The fixed axle of a ceiling fan: it hangs from a carrier, holds the stator, and carries the turning rotor on two bearings. Datum: the lower bearing's lower face, z up.

- 6202 bearings (15 x 35 x 11 mm) at z = 0 to 11 and 49 to 60, pressed on from below and above. Their inner rings are 21.4 mm across.
- Stator stack at z = 21.5 to 36.5, bore 19.9 mm, pressed on from above; torque 0.8 N m.
- Carrier hub at z = 69.4 to 75.4, a 3 mm rope eye on it, then an M14 x 1.5 nut 12.8 mm high and a 3.2 mm split pin.
- Light holder at z = -42 to -39.5, with the same nut below it.
- Carrier and holder have 14.3 mm D-holes, flat 6.15 mm from the axis.
- Spacers fill the gaps to the bearings. Nuts are tightened to 15 N m.
- Eight leads up to 1.4 mm thick enter at the top; three leave between stator and upper bearing, five at the bottom. Pressed-in rubber bushes keep them off the edges where they enter and leave.
- Hanging load 260 N; 50 N down on a blade's tip, 644 mm from the axis; 50,000 a year.

Everything slides on from one end or the other, so the diameters step up towards a 21 mm collar below the stator. The stack comes down over a 19.5 mm lead onto a 20 mm knurl and stops at the collar. The lower bearing stops at the collar's other side, the upper one at the 19.5 mm shoulder. Both shoulders stay inside the 21.4 mm inner rings.

The bearing seats are ground to 15.01 mm for a press fit. Necks of 14.8 mm beside them let the bearings pass freely first.

Free-cutting steel suits the turning, drilling and threading. The shaft is 158.9 mm long with an 8 mm bore. The split pin crosses this bore but leaves about 2.5 mm on each side for the leads. A 6 mm side hole lets the motor's leads out.

Both M14 ends have a flat 6 mm from the axis against turning. Tightening puts 15 N m / (0.2 x 14 mm) = 5.4 kN on 66 mm², or 81 MPa. A push on a blade's tip governs the strength: 50 N x 644 mm = 32 N m, which on the upper thread's section modulus of 143 mm³ is up to 224 MPa if the spacer takes no share. Together that is 305 MPa. Cold-drawn free-cutting steel yields at about 375 MPa and holds this, so the bar must be cold-drawn.

The part in FreeCAD (millimetres):

```python
"""Shaft, built up from its lower end: z = 0 is 57 mm below the lower bearing's lower face.
The levels ending in _Z are counted from 101 mm below that face."""

import FreeCAD as App
import Part
from FreeCAD import Vector

HUB_H = 34
HOUSING_H = 146
RUN_GAP = 3
HOUSING_T = 0.6
EYE_T = 3
CARRIER_H = 82
CARRIER_HUB = (18, 6)
SHEETS = 30
SHEET_T = 0.5
MOTOR_H = 52
WEB = 3
BOSS_H = 8
BEARING_BORE = 15
BEARING_W = 11
SPRING_GAP = 2
SHAFT_BORE = 8
THREAD_D = 14
FLAT = 6
SIDE_HOLE = 6
LOWER_THREAD, UPPER_THREAD, NUT_H, PIN_HOLE, PIN_RISE = 18, 33, 12.8, 3.2, 2
NECK_D, SEAT_D, LEAD_D, KNURL_D, COLLAR_D = 14.8, BEARING_BORE + 0.01, 19.5, 20, 21  # seats m5
SHAFT_CHAMFER = 1
NIP = 0.5
PAN_H = 26
DIFFUSER_SHOWN = 41
DISH = 8
HOLDER_T = 2.5
PAN_Z = DIFFUSER_SHOWN + PAN_H
HUB_Z = PAN_Z + RUN_GAP
MOTOR_Z = HUB_Z + HUB_H
SEAM_Z = MOTOR_Z + RUN_GAP + HOUSING_H
CARRIER_Z = SEAM_Z - HOUSING_T - CARRIER_H
HOLDER_Z = PAN_Z - DISH + HOLDER_T
STACK = SHEETS * SHEET_T
STACK_Z = MOTOR_Z + (MOTOR_H - STACK) / 2
POCKET = WEB - BOSS_H
LOWER_BEARING_Z = MOTOR_Z + POCKET + SPRING_GAP
UPPER_BEARING_Z = MOTOR_Z + MOTOR_H - POCKET - BEARING_W
SHAFT_Z = HOLDER_Z + NIP - LOWER_THREAD
SHAFT_L = CARRIER_Z - NIP + UPPER_THREAD - SHAFT_Z
SIDE_HOLE_Z = (STACK_Z + STACK + UPPER_BEARING_Z) / 2
NUT_Z = CARRIER_Z + CARRIER_HUB[1] + EYE_T
PIN_Z = NUT_Z + NUT_H + PIN_RISE


def shaft_steps():
    """Diameter of each step, and where it ends above the shaft's lower end."""
    steps = [(THREAD_D, HOLDER_Z + NIP), (NECK_D, LOWER_BEARING_Z - 1), (SEAT_D, LOWER_BEARING_Z + BEARING_W),
             (COLLAR_D, STACK_Z), (KNURL_D, STACK_Z + STACK), (LEAD_D, UPPER_BEARING_Z),
             (SEAT_D, UPPER_BEARING_Z + BEARING_W + 1), (NECK_D, CARRIER_Z - NIP), (THREAD_D, SHAFT_Z + SHAFT_L)]
    return [(d, z - SHAFT_Z) for d, z in steps]


cylinders = []
start = 0
for d, end in shaft_steps():
    cylinders.append(Part.makeCylinder(d / 2, end - start, Vector(0, 0, start)))
    start = end
shaft = cylinders[0].multiFuse(cylinders[1:]).removeSplitter().Solids[0]

end_edges = [e for e in shaft.Edges if min(abs(e.CenterOfMass.z), abs(e.CenterOfMass.z - SHAFT_L)) < 1e-4]
shaft = shaft.makeChamfer(SHAFT_CHAMFER, end_edges)
shaft = shaft.cut(Part.makeCylinder(SHAFT_BORE / 2, SHAFT_L))

for z, length in ((0, LOWER_THREAD), (SHAFT_L - UPPER_THREAD, UPPER_THREAD)):
    shaft = shaft.cut(Part.makeBox(THREAD_D, THREAD_D, length, Vector(FLAT, -THREAD_D / 2, z)))

side_hole = Part.makeCylinder(SIDE_HOLE / 2, LEAD_D, Vector(0, 0, SIDE_HOLE_Z - SHAFT_Z), Vector(1, 0, 0))
pin_hole = Part.makeCylinder(PIN_HOLE / 2, 2 * THREAD_D, Vector(-THREAD_D, 0, PIN_Z - SHAFT_Z), Vector(1, 0, 0))

result = shaft.cut(side_hole).cut(pin_hole)
Part.show(result)
```
